A sensor head of about 6 kg stands on a self-driving scrubber. Its lean is set once at assembly and must then stay put, through knocks of 1 g. Design the block between head and post.

Datum: the underside of the head's base plate, on the cable axis. The base has 5.5 mm holes at ±22, ±22 mm and a 25 mm hole in the middle, where two cables of 6 and 5 mm come down. The post ends in a fork of 4 mm sheet, 66 mm wide inside, with 8.5 mm holes on a cross axis 28 mm below the datum. A serrated washer about 1 mm thick, picked to fill the fork, goes on each side. The fork's floor lies 32 mm under that axis. The head's centre of mass is some 100 mm above the datum and 30 mm ahead of the cable axis.

It is mopped now and then. 200 a year.

With a washer on each side, the fork leaves 64 mm. That is no stock size, and extruded bar can be over half a millimetre off, so I saw 65 mm square bar of 6061-T6 46 mm long and mill its four sides to 64 mm. Holes and threads are made in a jig, and the block is powder coated. The threads are plugged and the washers' seats masked for this, as a coat under the clamp would creep and let the lean slip.

A knock of 1 g turns the head about the fork's axis with 6 × 9.81 × 0.128 = 7.5 N m. Its weight, 30 mm ahead, adds 6 × 9.81 × 0.03 = 1.8 N m, which makes 9.3 N m. An M8 screw from each side clamps the serrated washers. Tightened to 15 N m, each presses with 15 / (0.2 × 0.008) = 9400 N. Friction alone, at 0.15 and a radius of 8 mm, then holds 2 × 0.15 × 9400 × 0.008 = 23 N m, so they hold the lean.

The 25 mm bore for the cables crosses the M8 axis. It leaves 19.5 mm of thread on each side. An M8x25 screw, through a 1.6 mm plain washer, the fork's 4 mm and the serrated washer, reaches 18.4 mm in and stays short of the cables; a 30 mm screw would run into their bore. Four M5 threads in the top, 14 mm deep, take the base plate; their drillings end 8 mm above the M8 holes. Below the axis the block reaches 18 mm, so it can lean without touching the fork's floor.

CAD program (build123d, mm):

```python
"""Neck."""

from build123d import *

SIDES = (-1, 1)
UP = (0, 0, 1)
LEFT = (0, 1, 0)
CUT = Mode.SUBTRACT
NECK = 64
NECK_HEIGHT = 46
NECK_PIVOT = 28
NECK_SCREW = 22
NECK_BORE = 25


def outline(*corners):
    """A sketch through corners (x, y) or (x, y, radius)."""
    with BuildSketch() as sketch:
        with BuildLine():
            Polyline(*[c[:2] for c in corners], close=True)
        make_face()
        for x, y, radius in (c for c in corners if len(c) > 2):
            fillet(sketch.vertices().sort_by_distance((x, y, 0))[0], radius)
    return sketch.sketch


def block(xs, ys, zs, r=0, mode=Mode.ADD):
    """A block between two x, two y and two z (one number stands for plus and minus), with upright edges of radius r."""
    (x0, x1), (y0, y1), (z0, z1) = [sorted(v) if isinstance(v, tuple) else (-v, v) for v in (xs, ys, zs)]
    corners = [(x0, y0), (x1, y0), (x1, y1), (x0, y1)]
    extrude(Pos(0, 0, z0) * outline(*[(*c, r) if r else c for c in corners]), z1 - z0, dir=UP, mode=mode)


def holes(d, points, z0=-300, z1=300):
    """Holes along z."""
    add([Solid.make_cylinder(d / 2, z1 - z0, Plane((x, y, z0))) for x, y in points], mode=CUT)


def cross_holes(d, points, y0=-300, y1=300):
    """Holes along y, at points (x, z)."""
    add([Solid.make_cylinder(d / 2, y1 - y0, Plane((x, y0, z), z_dir=LEFT)) for x, z in points], mode=CUT)


NECK_SCREWS, NECK_THREAD = [(a * NECK_SCREW, b * NECK_SCREW) for a in SIDES for b in SIDES], 14

with BuildPart() as p:
    block(NECK / 2, NECK / 2, (-NECK_HEIGHT, 0))
    holes(NECK_BORE, [(0, 0)])
    cross_holes(8, [(0, -NECK_PIVOT)])
    holes(5, NECK_SCREWS, -NECK_THREAD)
    holes(4.2, NECK_SCREWS, -NECK_THREAD - 1.7)

result = p.part
```
